Three spur gears lie open on the side of a robot's wrist. This part encloses them and keeps their grease in. Origin: first shaft, on the housing's face; z points outward.

- Gears: 51 mm across at (0, 0) and (−90, 0), 60 mm at (−45, 27). Shafts and a screw head reach z = 17.7.
- The face has round openings of 80 mm about (0, 0) and (−90, 0), the first with a bearing flush in it. Both must be covered.
- A flat stay screws on at (−122, ±24) with M6, at z = 27.
- A hose clamp with an M8 stud stands near (−56, −45).
- A drilled mark on top, at (58, 0), lines up with one on the wrist's body when the wrist's bend is at zero.
- Grease must go in at one point while air leaves at another.
- Coolant and chips outside. 1,000 a year, without steel dies.

The stay fixes the top at z = 27, and the gears need room up to 17.7. I set the ceiling at 20, which leaves 7 mm of metal for the two M6 grease threads, one over the middle gear and one over the front one.

The room follows the three gears closely, with about 2.4 mm round the largest, so little grease is needed. Outside that, the cover stays solid. The solid gives depth for the stay's and the clamp's blind threads, and a broad joint face that covers both openings, with 8 mm of land at the narrow front end.

This is a shallow, uneven shape, so I sand-cast it in A356, with 2° of draft and 3 mm of stock on the joint face. Milling from both sides makes the joint and the holes. Six M5 screws hold it, their heads in seats 8 mm deep so that hoses can't catch. Sealant closes the joint. It is tumbled and painted.

CAD program (FreeCAD, mm):

```python
"""Gear cover."""

import math

import FreeCAD as App
import Part
from FreeCAD import Vector

STOCK = 3  # on the faces of castings that are machined


def polar(radius, angle):
    return radius * math.cos(math.radians(angle)), radius * math.sin(math.radians(angle))


def band(circles, z, inset=0):
    """The band drawn round circles (x, y, radius), listed anticlockwise, at a height and moved in by inset."""
    ways = [math.degrees(math.atan2(b[1] - a[1], b[0] - a[0]) - math.acos((a[2] - b[2]) / math.dist(a[:2], b[:2])))
            for a, b in zip(circles, circles[1:] + circles[:1])]

    def spot(c, angle):
        return Vector(c[0], c[1], z) + Vector(*polar(c[2] - inset, angle), 0)

    edges = []
    for k, c in enumerate(circles):
        start, sweep = ways[k - 1], (ways[k] - ways[k - 1]) % 360
        edges.append(Part.Arc(*(spot(c, start + sweep * f) for f in (0, 0.5, 1))).toShape())
        edges.append(Part.LineSegment(spot(c, ways[k]), spot(circles[(k + 1) % len(circles)], ways[k])).toShape())
    return Part.Wire(edges)


def prism(circles, start, end, draft, edge):
    """A band's inside drawn from start to end, narrowing by draft, its last edge rounded."""
    inset = (end - start) * math.tan(math.radians(draft))
    solid = Part.makeLoft([band(circles, start), band(circles, end, inset)], True, True)
    return solid.makeFillet(edge, [e for e in solid.Edges if abs(e.CenterOfMass.z - end) < 1e-3])


PITCH = {3: 0.5, 4: 0.7, 5: 0.8, 6: 1, 8: 1.25, 10: 1.5, 12: 1.75, 16: 2, 20: 2.5}
TAP_DRILL = {3: 2.5, 4: 3.3, 5: 4.2, 6: 5, 8: 6.8, 10: 8.5, 12: 10.2, 16: 14, 20: 17.5}
CLEARANCE = {3: 3.4, 4: 4.5, 5: 5.5, 6: 6.6, 8: 9, 10: 11, 12: 13.5, 16: 17.5, 20: 22}
HEAD_D = {3: 5.5, 4: 7, 5: 8.5, 6: 10, 8: 13, 10: 16, 12: 18, 16: 24, 20: 30}
POINT = 0.3  # a drill's cone, in diameters


def bore(x, y, z, d, depth, above=1):
    """A round cut from above a height to depth under it."""
    return Part.makeCylinder(d / 2, depth + above, Vector(x, y, z - depth))


def blind_hole(x, y, z, d, depth, tapped=False):
    """A drilled or tapped hole; depth is that of its full size."""
    drill, drilled = (TAP_DRILL[d], depth + 2 * PITCH[d]) if tapped else (d, depth)
    tip = POINT * drill
    parts = [Part.makeCone(0, drill / 2, tip, Vector(x, y, z - drilled - tip))]
    if drilled > depth:
        parts.append(Part.makeCylinder(drill / 2, drilled - depth, Vector(x, y, z - drilled)))
    return bore(x, y, z, d, depth).multiFuse(parts)


def zero_mark(x, y, z):
    """Each axis but the first has a drilled mark on both of its links; they line up at its zero, which tells the encoder its turn"""
    return blind_hole(x, y, z + 1, 4, 3)


GREASE_THREAD = 6
CLAMP_THREAD = 8
CROSS_X = -90
SPUR_PITCH_R, IDLER_PITCH_R = 1.5 * 32 / 2, 1.5 * 38 / 2
IDLER_AT = (CROSS_X / 2, math.sqrt((SPUR_PITCH_R + IDLER_PITCH_R) ** 2 - (CROSS_X / 2) ** 2))
GEAR_COVER, GEAR_COVER_H = ((0, 0, 72), (-116, 38, 22), (-116, -38, 22)), 27
GEAR_COVER_SCREW, GEAR_COVER_GRIP = 5, GEAR_COVER_H - 8
GEAR_COVER_SCREWS = ((52, 31), (52, -31), (-8, 61), (-8, -61), (-116, 46), (-116, -46))
GEAR_ROOM = ((0, 0, 34), (*IDLER_AT, 33), (CROSS_X, 0, 31))
STAY_T, STAY_HOLES = 3.04, ((-122, -24), (-122, 24))  # the stay's thickness, its holes in this cover
STAY_SCREW, STAY_SCREW_LENGTH = 6, 12


def cast_gear_cover():
    cover = prism(GEAR_COVER, -STOCK, GEAR_COVER_H, draft=2, edge=6)
    return cover.cut(prism(GEAR_ROOM, -STOCK, GEAR_COVER_H - 7, draft=2, edge=2))


cover = cast_gear_cover()

# Joint face
cover = cover.cut(Part.makeBox(240, 170, 8, Vector(-35 - 120, -85, -8)))

# Gear cover screw seats and holes
for x, y in GEAR_COVER_SCREWS:
    cover = cover.cut(bore(x, y, GEAR_COVER_GRIP, HEAD_D[GEAR_COVER_SCREW] + 1, 0, above=10))
    cover = cover.cut(bore(x, y, GEAR_COVER_GRIP, CLEARANCE[GEAR_COVER_SCREW], GEAR_COVER_GRIP + 0.5))

# Grease ways
for x, y in (IDLER_AT, (CROSS_X, 0)):
    cover = cover.cut(bore(x, y, GEAR_COVER_H, GREASE_THREAD, 8))

# Clamp thread
cover = cover.cut(blind_hole(-56, -45, GEAR_COVER_H, CLAMP_THREAD, 10, tapped=True))

# Stay screw threads
stay_depth = STAY_SCREW_LENGTH - STAY_T + math.ceil(1.5 * PITCH[STAY_SCREW])
for x, y in STAY_HOLES:
    cover = cover.cut(blind_hole(x, y, GEAR_COVER_H, STAY_SCREW, stay_depth, tapped=True))

cover = cover.cut(zero_mark(58, 0, GEAR_COVER_H))

result = cover
Part.show(result)
```
